Housing for the instant water heater of a shower toilet, lying horizontally. Datum: centre of the element's flange face; x along the element, z up, mm.

- Element: 1,400 W ceramic rod, 10 across and 81 long, its surface at up to 110 °C. A 14 × 2 mm O-ring seals it, on a spigot 14 across and 2.8 long at the flange; two 2.9 mm screws at y ±13 hold its flange.
- Water: 0.6 l/min at up to 1 bar. No air may collect round the element.
- Temperature probe from above at x 14.5: flange at z 19, stem 12.5 long, 5 across for its first 6 mm and 2.6 below, 5 × 1.5 mm O-ring, 2.9 mm screw 10.5 further along x. It must sit in the outgoing water.
- 4 × 7 mm hoses leave towards −y: the inlet at x 80, z 0, the outlet at x 14.5, z 10.5.
- Two posts for 2.9 mm screws at (45, ±14.5), tops at z −2.
- 30,000 a year.

Hot water against a 110 °C element rules out ordinary housing plastics. PPS with 40 % glass keeps its stiffness there and can be injection moulded with the ports in one piece.

The chamber tapers from 14.2 to 12.4 mm, so water runs in a sleeve 2.1 to 1.2 mm thick round the rod and all of it passes the hot surface. The taper also lets the long core draw out. Walls are about 2.5 mm; at 1 bar the hoop stress is only 0.1 × 7.1 / 2.5 = 0.3 MPa.

Water enters at the closed end and leaves near the flange through a dome on top. The outlet's bore lies wholly above the chamber's roof, so air leaves first. The probe hangs in the same dome, in the outgoing stream.

The body parts through the chamber's axis, where two flat 2 mm feet also lie. Slides form the chamber and the bores of both hose ports. The barbs' 0.25 mm ridges would lock in a slide, so the mould's halves form them, and the parting steps up to z 10.5 at the outlet. Below the outlet's barb the lower half thus forms the dome's −y face too. With the 1° draft of the dome's other sides that face would catch, by an undercut of 10.5 × tan 1° = 0.18 mm in a brittle plastic. So it leans the other way, from y −11.0 at z 0 to y −11.2 at z 10.5, and back in above, where the upper half forms it.

The part in CadQuery (millimetres):

```python
"""Heater body."""

import cadquery as cq

SIDES = (-1, 1)
DRAFT = 1
BOSS, BOSS_H, PILOT, CLEAR = 6.4, 9, 2.3, 3.5  # for 2.9 tapping screws
BARB_L = 14
BARB_D = 5
BARB_BORE = 3
HEATER_L, HEATER_SCREWS, HEATER_FEET = 88, [(s * 13, 0) for s in SIDES], [(45, s * 14.5) for s in SIDES]
PROBE, PROBE_EAR = (14.5, 0, 19), 10.5
HEATER_PORTS = [(80, -9, 0), (PROBE[0], -11.2, 10.5)]  # the outlet leaves a dome, past the probe, so that no air stays


def turned(profile, plane="XY"):
    """A profile of (distance, radius) about the x axis of the plane."""
    return cq.Workplane(plane).polyline(profile).close().revolve(360, (0, 0, 0), (1, 0, 0))


def barb(port):
    r = BARB_D / 2
    profile = [(-2, 0), (-2, r + 0.1), (BARB_L - 5, r), (BARB_L - 4.5, r + 0.25), (BARB_L, r - 0.2), (BARB_L, 0)]
    return turned(profile, cq.Plane(port, (0, -1, 0), (0, 0, 1)))


def barb_bore(port, depth=5):
    x, y, z = port
    return cq.Workplane("ZX", origin=(x, y - BARB_L, z)).circle(BARB_BORE / 2).extrude(BARB_L + depth, taper=0.5)


def heater_bores():
    """The chamber with its seat for a 14 x 2 O-ring, the element's screw holes, the inlet and the outlet."""
    chamber = turned([(0, 0), (0, 8.9), (0.5, 8.6), (2.8, 8.6), (2.8, 7.1), (HEATER_L - 3, 6.2), (HEATER_L - 2.2, 0)])
    screws = cq.Workplane("YZ").pushPoints(HEATER_SCREWS).circle((PILOT + 0.2) / 2).extrude(BOSS_H, taper=0.5)
    return [chamber, screws, *[barb_bore(port, depth) for port, depth in zip(HEATER_PORTS, (5, 9.5))]]


body = turned([(0, 0), (0, 11), (BOSS_H + 2, 11), (BOSS_H + 5, 9.6), (HEATER_L - 1, 9), (HEATER_L + 0.2, 1.5), (HEATER_L + 0.2, 0)])
body = body.union(cq.Workplane("YZ").pushPoints(HEATER_SCREWS).circle((BOSS + 0.4) / 2).extrude(BOSS_H + 1.5))

feet = (
    cq.Workplane("XY", origin=(HEATER_FEET[0][0], 0, -2))
    .rect(10, 2 * HEATER_FEET[1][1] + 8)
    .extrude(2)
    .edges("|Z")
    .fillet(2)
)
body = body.union(feet)

x, y, z = HEATER_PORTS[1]
# the mould's lower half forms the dome's -y face up to the barb's axis, so the face leans out to there and back in above
profile = [(0, 0), (y + 0.2, 0), (y, z), (y + 0.06, z + 3.3), (0, z + 3.3)]
dome = (
    cq.Workplane("XY", origin=(x, y / 2, 0))
    .rect(6.6, 2 - y)
    .extrude(z + 4, taper=DRAFT)
    .intersect(cq.Workplane("YZ", origin=(x - 5, 0, 0)).polyline(profile).close().extrude(10))
    .faces(">Z")
    .edges()
    .fillet(1)
)
body = body.union(dome)
for port in HEATER_PORTS:
    body = body.union(barb(port))

# the probe's dome has a seat for a 5 x 1.5 O-ring
probe = cq.Plane(PROBE, (1, 0, 0), (0, 0, -1))
body = body.union(cq.Workplane(probe).circle(11.4 / 2).extrude(13, taper=-DRAFT))
body = body.union(cq.Workplane(probe).center(PROBE_EAR, 0).circle(BOSS / 2).extrude(12, taper=-0.5))
body = body.cut(cq.Workplane(probe).circle(7.4 / 2).extrude(2.1))
body = body.cut(cq.Workplane(probe).circle(5.4 / 2).extrude(15, taper=0.5))
body = body.cut(cq.Workplane(probe).center(PROBE_EAR, 0).circle((PILOT + 0.2) / 2).extrude(BOSS_H, taper=0.5))

for bore in heater_bores():
    body = body.cut(bore)
body = body.cut(cq.Workplane("XY", origin=(0, 0, -2)).pushPoints(HEATER_FEET).circle(CLEAR / 2).extrude(2))

result = body
```
